A rain cap on top of a chimney is swung aside by turning a long rod that runs down the outside of the flue. Two guides hold the rod, so 80 are needed a year.

The flue is a steel pipe 139.7 mm across. The rod is 8 mm thick and parallel to it, with its centre 9 mm off the pipe's surface. The guides' upper ends are 478 mm apart. The top one is flush with the flue's mouth and the cap's plate turns on it; a spring washer 16 mm across presses against its lower end.

The loads are only the cap's weight, about 1 kg with the rod, and a hand turning it. But the flue gets to 200 °C, soot and rain reach the rod, and it must still turn after a winter outside.

I use a plain turned bush in S235, welded straight to the flue. At 18 mm across it just touches the pipe when the rod is in its place, so no bracket is needed, and the weld runs along the line of contact.

The bore is 8.5 mm. Half a millimetre of play is a lot for a bearing, but here it leaves room for soot, rust and the pull of the weld. It costs little accuracy: the two guides span 528 mm over their ends, so the rod can lean by only about 0.05°.

Each guide is 50 mm long, which gives a good length of weld and keeps the bush parallel to the flue while it is tacked. The ends are turned square. The 18 mm face carries the whole of the 16 mm washer at one end and the cap at the other, where the outer edge has a 0.5 mm chamfer.

The model, in CadQuery:

```python
"""Rod guide."""

import cadquery as cq

CHAMFER = 0.5  # on turned pieces
GUIDE_D = 18
GUIDE_BORE = 8.5
GUIDE_L = 50

result = (
    cq.Workplane("XY")
    .circle(GUIDE_D / 2)
    .extrude(GUIDE_L)
    .faces(">Z")
    .edges()
    .chamfer(CHAMFER)
    .faces(">Z")
    .workplane()
    .hole(GUIDE_BORE)
)
```
